A magnetic crawler has a cross beam, and this plate lies on it to carry the electrics. 60 a year.

Positions are x rearward from the drive axle and y either side of the centre line.
- Beam: flat top, 40 mm wide about x 222 and widened forward to x 176 under the posts, with M6 threads at x 222, y ±62 and ±92.
- Two posts stand on the beam at x 176 to 242, from y ±108 outward. The plate must not go under them.
- Control box, 3 kg, 176 × 156 mm, centred at x 368, with M6 threads in its floor at x 343 and 390, y ±67.
- Under the box, three 28 mm plugs at x 302, y 0 and ±56, and two cable glands at y ±28 must hang through.
- A braking resistor, 0.6 kg, 60 × 200 mm, hangs below on M4 screws at x 50, y ±107. It sheds up to 190 W.
- Tyres turn from y ±150 outward, ahead of x 165.
- Outdoor use in grit and spray; weight matters.

The box hangs behind the beam, so the plate is a short cantilever. Laser-cut 6061-T6, 5 mm thick, anodised, is enough. The weakest place is the 150 × 36 mm slot for plugs and glands, which leaves 64 mm of the 214 mm width. The box's 30 N, 66 mm further back, puts 2 N·m on 267 mm³ there, or 7 MPa, so rough handling has ample reserve.

The plate is 244 mm wide in front and narrows to 214 mm from x 175 back, which leaves 1 mm to each post. The posts can then stand on the beam itself. Four M6 screws are countersunk 3.4 mm deep, within the thickness.

A 128 × 100 mm window over the resistor lets its heat rise. A 94 mm hole and a 60 × 116 mm window take out weight. The resistor's M4 threads are cut in the plate, so it needs no nuts.

CAD program (CadQuery, mm):

```python
"""Centre plate."""

import cadquery as cq

CLEAR = {3: 3.4, 4: 4.5, 5: 5.5, 6: 6.6, 8: 9, 12: 13.5, 16: 17}
DECK_T = 5
DECK_FRONT = -40
DECK_REAR = 402
DECK_HALF = 122
DECK_WAIST = 107
DECK_EYE, DECK_EYE_D = (192, 0), 94
DECK_SCREWS = [(222, y) for y in (-92, -62, 62, 92)]
BAR_X = 209
POST_L = 66
BOX_X = 368
GLANDS = [(-66, y) for y in (-28, 28)]
BOX_SCREWS = [(x, y) for x in (-25, 22) for y in (-67, 67)]
RESISTOR_X = 50
RESISTOR_PITCH = 214
SIDES = (-1, 1)


def window(length, width, radius):
    """A rectangle with rounded corners."""
    return cq.Sketch().rect(length, width).vertices().fillet(radius)


RESISTOR_SCREWS = [(RESISTOR_X, s * RESISTOR_PITCH / 2) for s in SIDES]

front = BAR_X - POST_L / 2 - 1
side = [(DECK_FRONT, DECK_HALF, 8), (front, DECK_HALF, 2), (front, DECK_WAIST, 1), (DECK_REAR, DECK_WAIST, 4)]
corners = side + [(x, -y, radius) for x, y, radius in side[::-1]]

plate = cq.Workplane("XY").polyline([(x, y) for x, y, _ in corners]).close().extrude(-DECK_T)
for x, y, radius in corners:
    corner = cq.selectors.NearestToPointSelector((x, y, -DECK_T / 2))
    plate = plate.edges("|Z").edges(corner).fillet(radius)

plate = (
    cq.Workplane("XY")
    .add(plate.val())
    .pushPoints([DECK_EYE])
    .hole(DECK_EYE_D)
    .pushPoints([(BOX_X + GLANDS[0][0], 0)])
    .slot2D(150, 36, 90)
    .cutThruAll()
    .pushPoints([(362, 0)])
    .placeSketch(window(60, 116, 10))
    .cutThruAll()
    .pushPoints([(36, 44)])
    .placeSketch(window(128, 100, 10))  # over the resistor, to let its heat out
    .cutThruAll()
    .pushPoints([(138, s * 67) for s in SIDES])
    .placeSketch(window(32, 30, 4))
    .cutThruAll()
    .pushPoints([(246, s * 46) for s in SIDES])
    .hole(24)
    .pushPoints([(x, s * y) for s in SIDES for x, y in ((260, 96), (273, 74), (163, 67), (163, 89))])
    .hole(CLEAR[6])
    .pushPoints([(BOX_X + x, y) for x, y in BOX_SCREWS])
    .hole(CLEAR[6])
    .pushPoints(RESISTOR_SCREWS)
    .hole(4)
    .pushPoints(DECK_SCREWS)
    .cskHole(CLEAR[6], 2.24 * 6, 90)
)

result = plate
```
